This surface closes the top of a robot's stand and must survive cold, fine burrs and wiping. From the stand's middle, the frame below measures 820 x 750 outside and 700 x 630 inside, with pilot holes for 4.2 mm tapping screws at x ±20 and ±320, y ±328, and at x ±362, y 0 and ±290. Corner bolts with 16 mm washers at x ±378, y ±355 must stay reachable. Four rubber feet, 30 across and loaded with up to 350 N each, stand at x -188 and 272, y -219 and 251, above 30 mm wide cross tubes level with the frame. A hose union with a 21 mm thread passes at x -250, y 295. Yearly need: 300.

The cross tubes take the feet, so the sheet only has to bridge the gaps and stay clean. That allows 1.5 mm of stainless 304, which weighs 750 x 680 x 1.5 mm³ x 8 g/cm³ = 6.1 kg.

The size follows from two edges. At 750 x 680 the sheet laps 25 mm onto the frame all round, enough for the screws 12 to 13 mm from its rim. It also ends 7 mm short of the corner washers, so the legs can be unbolted with the top in place.

The blank is flat and laser-cut, with no folds to trap burrs. Fourteen holes of 4.5 mm clear the tapping screws, and one of 21.5 mm takes the hose union. The corners have a 2 mm radius. Passivating after cutting restores the edges.

The part in build123d (millimetres):

```python
"""Stand top."""

import math
from build123d import *

STAND_W = 820
STAND_D = 750
TOP_T, TOP_INSET = 1.5, 35
TOP_SCREWS = [(x, y) for x in (-320, -20, 20, 320) for y in (-328, 328)] + [(x, y) for x in (-362, 362) for y in (-290, 0, 290)]
HOSE_PORT = (-250, 295)  # where the blast unit's line comes up through the top
CLEAR = {3: 3.4, 4: 4.5, 5: 5.5, 6: 6.6, 8: 9}
CUT = Mode.SUBTRACT
WAYS = {"+X": (1, 0, 0), "-X": (-1, 0, 0), "+Y": (0, 1, 0), "-Y": (0, -1, 0), "+Z": (0, 0, 1), "-Z": (0, 0, -1)}
IN_FACE = (Align.CENTER, Align.CENTER, Align.MAX)


def on(way, level, spots=((0, 0),)):
    """Places on the face that looks toward way; a spot gives the other two coordinates in the order x, y, z."""
    k = "XYZ".index(way[1])
    return [Location(Plane((*s[:k], level, *s[k:]), x_dir=(1, 0, 0) if k else (0, 1, 0), z_dir=WAYS[way])) for s in spots]


def outline(points, radius=0):
    """A face through corners (u, v), or (u, v, radius) where one is rounded otherwise than the rest."""
    edges, ends = [], []
    for before, corner, after in zip(points[-1:] + points[:-1], points, points[1:] + points[:1]):
        p, r = Vector(corner[:2]), corner[2] if len(corner) > 2 else radius
        a, b = (Vector(before[:2]) - p).normalized(), (Vector(after[:2]) - p).normalized()
        half = math.radians(a.get_angle(b)) / 2
        ends.append((p + a * (r / math.tan(half)), p + b * (r / math.tan(half))))
        if r:
            edges.append(Edge.make_three_point_arc(ends[-1][0], p + (a + b).normalized() * (r / math.sin(half) - r), ends[-1][1]))
    edges += [Edge.make_line(p[1], q[0]) for p, q in zip(ends, ends[1:] + ends[:1]) if (p[1] - q[0]).length > 1e-6]
    face = Face(Wire.combine(edges)[0])
    return face if face.normal_at().Z > 0 else -face


def oblong(u0, u1, v0, v1, radius=0):
    return outline([(u0, v0), (u1, v0), (u1, v1), (u0, v1)], radius)


def prism(face, axis, start, end, mode=Mode.ADD):
    """Extrudes a sketch along X, Y or Z; it is drawn in the other two coordinates."""
    plane = {"X": Plane.YZ.offset(start), "Y": Plane.XZ.offset(-start), "Z": Plane.XY.offset(start)}[axis]
    extrude(plane * face, end - start, dir=WAYS["+" + axis], mode=mode)


def drill(places, d, depth):
    """Plain, reamed or tapped holes; threads stand at their major diameter."""
    with Locations(*places):
        Cylinder(d / 2, depth, align=IN_FACE, mode=CUT)


def flat_piece(face, t, *holes):
    """A laser-cut blank on z = 0; holes: (diameter, spots)."""
    with BuildPart() as part:
        prism(face, "Z", 0, t)
        for d, spots in holes:
            drill(on("+Z", t, spots), d, t)
    return part.part


w, d = STAND_W / 2 - TOP_INSET, STAND_D / 2 - TOP_INSET

result = flat_piece(oblong(-w, w, -d, d, 2), TOP_T, (CLEAR[4], TOP_SCREWS), (21.5, [HOSE_PORT]))
```
